A small brushed motor drives a servo's gear train through this pinion, at up to 14,000 rpm and 1.1 N mm. The motor's shaft is 1.0 mm across and stands 1.9 mm above its front face, with a boss 0.7 mm high round its foot. The mating brass wheel has 26 teeth of module 0.3 at 20 degrees, an 8.1 mm tip diameter and its axis 4.95 mm away; it lies between 1.05 and 1.85 mm above the motor's face. The wheel's profile is shifted in by 0.6 module and its teeth are thinned by a further 0.056 mm, so that the pinion needs no thinning for backlash. The reduction is 3.7:1, and moulded seats may bring the axes slightly closer than drawn. The motor goes in with the pinion already on it, through a 3.22 mm hole. Make 200,000 a year; everything runs in grease.

26 teeth at 3.7:1 leave seven for the pinion. Each of them meets the wheel 3.7 times as often as a wheel tooth meets the pinion, so the pinion is the harder partner: free-cutting steel, turned and reamed from bar, then hobbed from end to end.

Seven teeth would be badly undercut at standard depth, so the profile is shifted out by 0.4 module. That leaves 0.30 mm of metal between root and bore. It also leaves 4.95 − 4.05 − 0.795 = 0.105 mm between the wheel's tip and the pinion's root, in case the axes come closer.

The 2.9 mm tip passes the 3.22 mm hole. The bore is 0.985 mm, a 0.015 mm press on the shaft. At 1.05 mm long, the pinion ends flush with the shaft's tip, covers the wheel and stays 0.15 mm clear of the motor's boss.

CAD program (build123d, mm):

```python
"""Motor pinion. z = 0 is its lower end, 0.85 mm above the motor's front face; +z leads to the shaft's tip."""

from math import acos, cos, pi, radians, sin, tan
from build123d import *

MODULE = 0.3
STAGES = [(7, 26, 0.4, -0.6), (7, 28, 0.45, -0.6), (7, 28, 0.45, -0.6), (9, 31, 0.25, -0.4)]  # the pinions are hobbed deep, to clear the wheels' tips
PRESSURE_ANGLE = 20
PINION_TIP_D = [2.9, 2.91, 2.91, 3.49]  # topped, so that the teeth keep a land of a quarter module
WHEEL_FACE = {1: 0.8, 2: 0.8, 3: 1.5}
WHEEL_BORE = {1: 2.3, 2: 2.3, 3: 2.8}
PINION_L = [1.05, 4.25, 2.8, 4.35]
PINION_BORE = [0.985, 1.02, 1.02, 1.02]  # pressed on the motor's shaft; the others run on their pins
RELIEF_D, RELIEF_L = 1.05, 1.2  # in the brass first pinion, whose bore closes where its wheel is pressed on
PINION_PROUD, SPIGOT_PRESS = 0.1, 0.03  # below its wheel, as the gear's thrust face; on the diameter
LEAD_IN = 0.1  # chamfer round the pinions' ends; their bores have none
DRILL_POINT = 118


def drill_point(d):
    return d / 2 / tan(radians(DRILL_POINT / 2))


def gear_outline(teeth, shift, tip_d, backlash=0.0):
    """An involute spur gear with round roots and a tooth on +x."""
    alpha = radians(PRESSURE_ANGLE)
    pitch_r = MODULE * teeth / 2
    base_r, tip_r, root_r = pitch_r * cos(alpha), tip_d / 2, pitch_r + MODULE * (shift - 1.25)
    thickness = MODULE * (pi / 2 + 2 * shift * tan(alpha)) - backlash

    def flank(r, side, tooth):
        roll = acos(min(base_r / r, 1))
        turn = 2 * pi * tooth / teeth + side * (thickness / (2 * pitch_r) + tan(alpha) - alpha - tan(roll) + roll)
        return Vector(r * cos(turn), r * sin(turn))

    radii = [base_r + (tip_r - base_r) * share for share in (0, 0.15, 0.4, 0.7, 1)]
    edges = []
    for tooth in range(teeth):
        tip, root = (Vector(r, 0).rotate(Axis.Z, 360 * turn / teeth) for r, turn in ((tip_r, tooth), (root_r, tooth + 0.5)))
        edges += [Edge.make_spline([flank(r, side, tooth) for r in radii]) for side in (-1, 1)]
        edges.append(Edge.make_three_point_arc(flank(tip_r, -1, tooth), tip, flank(tip_r, 1, tooth)))
        edges.append(Edge.make_three_point_arc(flank(base_r, 1, tooth), root, flank(base_r, -1, tooth + 1)))
    return Face(Wire(edges))


def turned(profile):
    """A half section, as (radius, z) points, to revolve about z."""
    return Face(Wire.make_polygon([(r, 0, z) for r, z in profile]))


def pinion_profile(stage):
    """A pinion's turned blank from its lower end up, as (radius, z). The spigot keeps the stubs of the teeth, which bite into the wheel as a knurl does."""
    tip_r, length = PINION_TIP_D[stage] / 2, PINION_L[stage]
    top = [(tip_r, length - LEAD_IN), (tip_r - LEAD_IN, length)]
    if stage == 0:
        return [(tip_r - LEAD_IN, 0), (tip_r, LEAD_IN), *top]
    spigot_r, shoulder = (WHEEL_BORE[stage] + SPIGOT_PRESS) / 2, PINION_PROUD + WHEEL_FACE[stage]
    return [(spigot_r - LEAD_IN, 0), (spigot_r, LEAD_IN), (spigot_r, shoulder), (tip_r, shoulder), *top]


stage = 0

teeth, _, shift, _ = STAGES[stage]
bore_r = PINION_BORE[stage] / 2
with BuildPart() as pinion:
    revolve(turned([(bore_r, 0), *pinion_profile(stage), (bore_r, PINION_L[stage])]), Axis.Z)
    extrude(gear_outline(teeth, shift, PINION_TIP_D[stage] + MODULE / 10), amount=PINION_L[stage], dir=(0, 0, 1), mode=Mode.INTERSECT)
    if stage == 1:
        # relief under the wheel's seat
        revolve(turned([(0, 0), (RELIEF_D / 2, 0), (RELIEF_D / 2, RELIEF_L), (0, RELIEF_L + drill_point(RELIEF_D))]), Axis.Z, mode=Mode.SUBTRACT)

result = pinion.part
```
